Two handles of a riveting tool hinge on this pin, through about 36 degrees at each squeeze, and it must be removable for repair. Measured from the outer face of the near cheek, the aluminium cheeks lie at 0 to 4 mm and 23 to 27 mm, and the steel walls of the moving handle at 5 to 7.5 mm and 19.5 to 22 mm, all with 7 mm holes. The moving handle loads the pin crosswise with 5.8 kN, shared by its two walls, on damp building sites; we need 50,000 a year.

Bending between wall and cheek decides the strength. Each side carries 2,900 N over 4.25 mm from the middle of the wall to the middle of the cheek. On a 6.92 mm shank that is 12,300 / 32.5 = 380 MPa, which hardened 23MnB4 steel carries easily. The shank has 0.08 mm of play in its holes.

The pin is cold headed, then ground and zinc plated against damp. A flat head, 12 x 2 mm, rests on the near cheek. Beyond the far cheek, a groove 0.75 mm wide and 5 mm in diameter takes a standard size 5 clip, which comes off for repair. The groove starts at 27.6 mm, so the clip does not squeeze the cheeks together. The shank is 30.5 mm long, with a 0.5 mm chamfer to lead it through four holes.

CAD program (CadQuery, mm):

```python
"""Pivot pin."""

import cadquery as cq

EDGE = 0.5
HEAD_W = 27
PIVOT_D = 7
PIN_HEAD_D, PIN_HEAD_H = 12, 2
PIN_D, PIN_L, CLIP_AT = PIVOT_D - 0.08, HEAD_W + 3.5, HEAD_W + 0.6
CLIP_BORE = 5
CLIP_GROOVE = 0.75

pin = (
    cq.Workplane("XY")
    .circle(PIN_HEAD_D / 2)
    .extrude(PIN_HEAD_H)
    .union(cq.Workplane("XY").circle(PIN_D / 2).extrude(-PIN_L))
    .faces("<Z or >Z")
    .edges()
    .chamfer(EDGE)
)
groove = (
    cq.Workplane("XY", origin=(0, 0, -CLIP_AT))
    .circle(PIN_D)
    .circle(CLIP_BORE / 2)
    .extrude(-CLIP_GROOVE)
)

result = pin.cut(groove)
```
